- Lower half of the left wall of a planter box that is open at the back.
- Datum: front lower corner, on the deck; x rearward, z up.
- Another board stands on top at z = 89.
- The deck ends at x = 486. Pots need 350 mm of floor behind the front wall, which butts on the inner face from x = 21 to 41.
- From below: 4.2 mm screws at x = 52, 287 and 342, centred, rising 21 mm.
- From outside: 4.8 mm screws through strips at x = 52 and 330, z = 50, reaching 16.3 mm in. No tip may show inside.
- Into the front wall: a 4.2 × 50 screw at x = 36.2, z = 30, 9° off square. A flat strip covers its head.
- Into the front end: a brace's 4.2 mm screw at z = 68.3, 25 mm deep.
- Pots slide in from the rear and may lean on it.
- Sun and rain, no repainting; 300 a year.

Colour has to run right through, so this is solid HDPE board. At 19 mm thick it leaves 2.7 mm over the tips of the strip screws, and over 7 mm of plastic each side of the screws that rise through its middle.

The length is 457 mm. That gives about 415 mm behind the front wall and stops 29 mm short of the deck's end. The upper rear corner is clipped, 35 mm along and 55 mm down, which takes the point off the opening where pots and hands go in.

The front-wall screw is countersunk along its own 9° line and starts 1 mm below the face, so that the covering strip lies flat. All the other holes are blind pilots.

Every cut is straight and every corner an outside one, so a saw, a router and a drill make the board.

CAD program (OpenSCAD, mm):

```openscad
// Left lower board.

$fn = 96;

LEFT = -1;
SPLAY = 9;              // each rail against the centre plane
EDGE_R = 3;                     // eased edges
RAIL = 32;                      // square bar
PLANK_T = 22;
BOARD_T = 19;           // sides; front wall, legs and stretcher are as thick
BOARD_H = 89;
STRIP_T = 22;           // stakes and braces
STRIP_W = 42;
BOX_SCREWS = [[235], [470, 525], []];           // through rail and plank into the side
BOX_AT = 183;
LOWER_L = 457;
CLIP_L = 35;
CLIP_H = 55;
STAKE_AT = [52, 330];
STAKE_SCREWS = [50, 129];
WALL_X = 213;           // axle to the middle of the front wall
WALL_H = 2 * BOARD_H;
WALL_SCREWS = [30, WALL_H - 30];        // through the sides into the front wall
WALL_OFFSET = 2;        // their heads lie under the front stakes
WALL_SINK = 1;
BRACE_RUN = 120;
BRACE_SINK = 5;
BRACE_GRIP = STRIP_W / sqrt(2);                 // along a screw, from the slope to the mitre
BRACE_SCREW = BRACE_RUN - BRACE_GRIP;           // from the corner between rail and box
STAKE_SCREW = [4.8, 38, 3.5, 5.2];
FRAME_SCREW = [4.2, 50, 3.3, 4.6];
BOX_SCREW = [4.2, 75, 3.3, 4.6];
FLUSH = 0.3;                            // a head lies this far below its countersink's rim
PILOT_OVER = 0.8;                       // a pilot hole is so much deeper than its screw's bite

hand = LEFT;
tier = 0;
eps = 0.01;

length = LOWER_L;
face = hand * BOARD_T / 2;
wall = (WALL_X + WALL_OFFSET) / cos(SPLAY) + BOARD_T / 2 * tan(SPLAY) - BOX_AT;
head_r = FRAME_SCREW[0] + FLUSH;

function pilot_depth(screw, grip) = screw[1] - grip + PILOT_OVER;

// pilot hole, from the origin up
module pilot(screw, grip) {
    translate([0, 0, -eps])
        cylinder(h = pilot_depth(screw, grip) + eps, d = screw[2]);
}

// board with eased long edges
module board() {
    rotate([90, 0, 90])
        linear_extrude(length)
            translate([0, BOARD_H / 2])
                offset(r = EDGE_R) offset(delta = -EDGE_R)
                    square([BOARD_T, BOARD_H], center = true);
}

// slanted cut across the upper corner, drawn out past the board
module clip() {
    rotate([90, 0, 0])
        linear_extrude(2 * BOARD_T, center = true)
            polygon([
                [length - 2 * CLIP_L, BOARD_H + CLIP_H],
                [length + CLIP_L, BOARD_H + CLIP_H],
                [length + CLIP_L, BOARD_H - 2 * CLIP_H]
            ]);
}

// below a sunk mouth, the countersink is the floor of a counterbore
module sunk_hole() {
    r = FRAME_SCREW[3] / 2;
    rotate_extrude()
        polygon([
            [0, -BOARD_T],
            [head_r, -BOARD_T],
            [head_r, 0],
            [r, head_r - r],
            [r, 2 * BOARD_T],
            [0, 2 * BOARD_T]
        ]);
}

difference() {
    board();
    clip();

    // stakes
    for (u = STAKE_AT)
        translate([u, face, STAKE_SCREWS[tier]])
            rotate([hand * 90, 0, 0])
                pilot(STAKE_SCREW, STRIP_T);

    // front wall
    translate([wall, face, WALL_SCREWS[tier]])
        rotate([hand * 90, 0, -hand * SPLAY])
            translate([0, 0, WALL_SINK])
                sunk_hole();

    // box
    for (row = BOX_SCREWS, u = row)
        translate([u - BOX_AT, 0, 0])
            pilot(BOX_SCREW, RAIL + PLANK_T);

    // brace
    translate([0, 0, BRACE_SCREW - PLANK_T])
        rotate([0, 90, 0])
            pilot(FRAME_SCREW, BRACE_GRIP - BRACE_SINK);
}
```
